It hangs the right forearm of a humanoid robot on its elbow drive and carries the drive that twists the wrist. Datum: elbow centre, elbow axis along x, outer side toward -x, front toward -y.

- Elbow output, facing outward at x = -24.5: 12 mm pilot, six M3 on a 20 mm circle, 2.5 mm pin at z = -10.
- Twist drive, hanging below z = -54 about an upright axis at x = 0, y = 14: its top has a 12 mm pilot, six M3 on a 20 mm circle and a 2.5 mm pin at y = 4.
- A cable with a plug of 10.2 × 5.2 mm comes out of the elbow's centre and must get into the twist drive's centre.
- Inward of x = -24.5, a 40 mm radius round the elbow axis belongs to the upper arm.
- The forearm's skin begins at x = -40.
- Loads: 32 N·m peak about each of the three axes.
- 150 a year.

One face is upright and the other level, so the bracket is an L of a strip and a foot. It is milled from 7075-T6 in two set-ups.

The strip is 8 mm thick and lies outside the elbow's output, which leaves 7.5 mm to the skin for cable and plug. It starts with a 15 mm radius round the elbow and widens to the foot's 34 mm. The M3 heads sink into counterbores, with 3 mm left under them.

Sideways bending and twist load it most. Level with the lower screw heads about 18 mm of width remains. That gives 32,000 / (18 × 8² / 6) = 167 MPa in bending and 111 MPa in shear, both under 40 % of what the alloy bears.

A slot of 7 × 13 mm above the foot lets the plug through from the outside to the drive's bore. The foot is 8.5 mm thick, and its screws are countersunk, so that the cable lies flat over them. A 3 mm radius in the corner between strip and foot eases the stress there, and still clears the upper arm by over 2 mm.

The part in CadQuery (millimetres):

```python
"""Right forearm bracket."""

import math
import cadquery as cq

ELBOW_AHEAD = 14
FOREARM_SEAM = 109
LEAD_IN = 0.4
DOWEL_PLAY = 0.03
THREAD = 3
CLEARANCE = 3.4
COUNTERBORE = 6.2
SUNK_HEAD = 2.24  # ISO 10642: head over thread

# The small drive
FLANGED = 55  # length with the rear flange
OUTPUT_CIRCLE = 20
OUTPUT_DOWEL = 2.5
PILOT = 12

ELBOW = 24.5
PLUG_WAY = (7, 13)
ARM_HALF = 15
ROOT = 3
FOREARM_FOOT, FOREARM_STRIP, FOREARM_HALF = 8.5, 8, 17
ELBOW_GRIP = 3

face, low = -ELBOW, FLANGED - FOREARM_SEAM
y0, y1 = ELBOW_AHEAD - FOREARM_HALF, ELBOW_AHEAD + FOREARM_HALF
top = low + FOREARM_FOOT


def tangent_point(y, z, side):
    """Where the line from (y, z) touches the round end of the arm."""
    angle = math.atan2(z, y) + side * math.acos(ARM_HALF / math.hypot(y, z))
    return ARM_HALF * math.cos(angle), ARM_HALF * math.sin(angle)


def flange_seat(body, seat):
    """Pilot bore, which passes the cable and its plug too, and the hole for the dowel."""
    return (
        body.copyWorkplane(cq.Workplane(seat))
        .pushPoints([(0, 0)])
        .cskHole(PILOT, PILOT + 2 * LEAD_IN, 90)
        .pushPoints([(-OUTPUT_CIRCLE / 2, 0)])
        .hole(OUTPUT_DOWEL + DOWEL_PLAY)
    )


strip = (
    cq.Workplane("YZ", origin=(face - FOREARM_STRIP, 0, 0))
    .moveTo(*tangent_point(y0, top + ROOT, -1))
    .lineTo(y0, top + ROOT)
    .lineTo(y0, low)
    .lineTo(y1, low)
    .lineTo(y1, top + ROOT)
    .lineTo(*tangent_point(y1, top + ROOT, 1))
    .threePointArc((0, ARM_HALF), tangent_point(y0, top + ROOT, -1))
    .close()
    .extrude(FOREARM_STRIP)
)

# The foot, with the rounded inside corner
foot = (
    cq.Workplane("XZ", origin=(0, y1, 0))
    .moveTo(face, low)
    .lineTo(ARM_HALF, low)
    .lineTo(ARM_HALF, top)
    .lineTo(face + ROOT, top)
    .tangentArcPoint((face, top + ROOT), relative=False)
    .close()
    .extrude(2 * FOREARM_HALF)
)

wide, long = PLUG_WAY
plug_way = (
    cq.Workplane("YZ", origin=(face - FOREARM_STRIP - 1, 0, 0))
    .center(11, top + ROOT + 0.5 + long / 2)
    .slot2D(long, wide, 90)
    .extrude(FOREARM_STRIP + 2)
)

right = strip.union(foot).cut(plug_way)

# Elbow flange, with counterbored screws
right = flange_seat(right, cq.Plane((face, 0, 0), (0, 0, 1), (1, 0, 0)))
elbow_heads = cq.Plane((face - FOREARM_STRIP, 0, 0), (0, 0, 1), (-1, 0, 0))
right = (
    right.copyWorkplane(cq.Workplane(elbow_heads))
    .polarArray(OUTPUT_CIRCLE / 2, 30, 360, 6)
    .cboreHole(CLEARANCE, COUNTERBORE, FOREARM_STRIP - ELBOW_GRIP)
)

# Twist flange, with sunk screws
right = flange_seat(right, cq.Plane((0, ELBOW_AHEAD, low), (0, 1, 0), (0, 0, -1)))
twist_heads = cq.Plane((0, ELBOW_AHEAD, top), (0, 1, 0), (0, 0, 1))
right = (
    right.copyWorkplane(cq.Workplane(twist_heads))
    .polarArray(OUTPUT_CIRCLE / 2, 30, 360, 6)
    .cskHole(CLEARANCE, SUNK_HEAD * THREAD, 90)
)

result = right
```
